- Frames a camera's window in the metal face of a robot's head, and hides the gap round the lens.
- Datum: the face's front surface, on the camera's axis; depths run inward.
- Recess in the face: 16 mm across, 2.5 mm deep, with a 12 mm bore going on behind it.
- Window: 13.4 mm across, 0.8 mm thick. Its front must not stand proud.
- Lens barrel: 8.4 mm across, its tip at 1.6 mm depth.
- View: from an opening 3 mm across at 2.6 mm depth, spreading 50° to each side. Nothing may cut into it or throw reflections.
- Wiped with a damp cloth; no load.
- 3,000 a year.

Reflections are the main worry, so the rim is black polycarbonate, moulded to colour right through. A coating could wear off under the cloth.

It is a stepped ring, 15.8 mm outside, which drops into the recess with 0.1 mm all round and fills its 2.5 mm depth. At the front, a 13.6 mm seat, 0.9 mm deep, takes the window and leaves it 0.1 mm below the surface. Behind it the opening narrows to 9.6 mm. That leaves the glass a ledge nearly 2 mm wide to be glued on, and the lens barrel 0.6 mm all round.

At the ledge the view has spread to about 3.5 mm radius, and the opening has 4.8. The gate is on the back, over the bore, where its stub touches nothing.

The part in build123d (millimetres):

```python
"""Camera rim."""

from math import radians, tan
from build123d import *

CAMERA_D = 16
CAMERA_GLASS = 13.4
CAMERA_GLASS_T = 0.8
CAMERA_EYE = 9.6
CAMERA_SEAT = 2.5
LOW = (Align.CENTER, Align.CENTER, Align.MIN)


def slope(angle):
    return tan(radians(angle))


def rod(d, start, end, places=((0, 0),), mode=Mode.ADD, draft=0):
    """Round bosses or holes along z in the part being built: d across at start, widening by the draft toward end."""
    wide = d + 2 * abs(end - start) * slope(draft)
    with Locations(*[(x, y, min(start, end)) for x, y in places]):
        if draft:
            Cone(*[v / 2 for v in ((d, wide) if end > start else (wide, d))], abs(end - start), align=LOW, mode=mode)
        else:
            Cylinder(d / 2, abs(end - start), align=LOW, mode=mode)


def hole(d, start, end, places=((0, 0),), draft=0):
    rod(d, start, end, places, Mode.SUBTRACT, draft)


with BuildPart() as rim:
    rod(CAMERA_D - 0.2, -CAMERA_SEAT, 0)
    hole(CAMERA_GLASS + 0.2, -CAMERA_GLASS_T - 0.1, 0)
    hole(CAMERA_EYE, -CAMERA_SEAT, 0)

result = rim.part
```
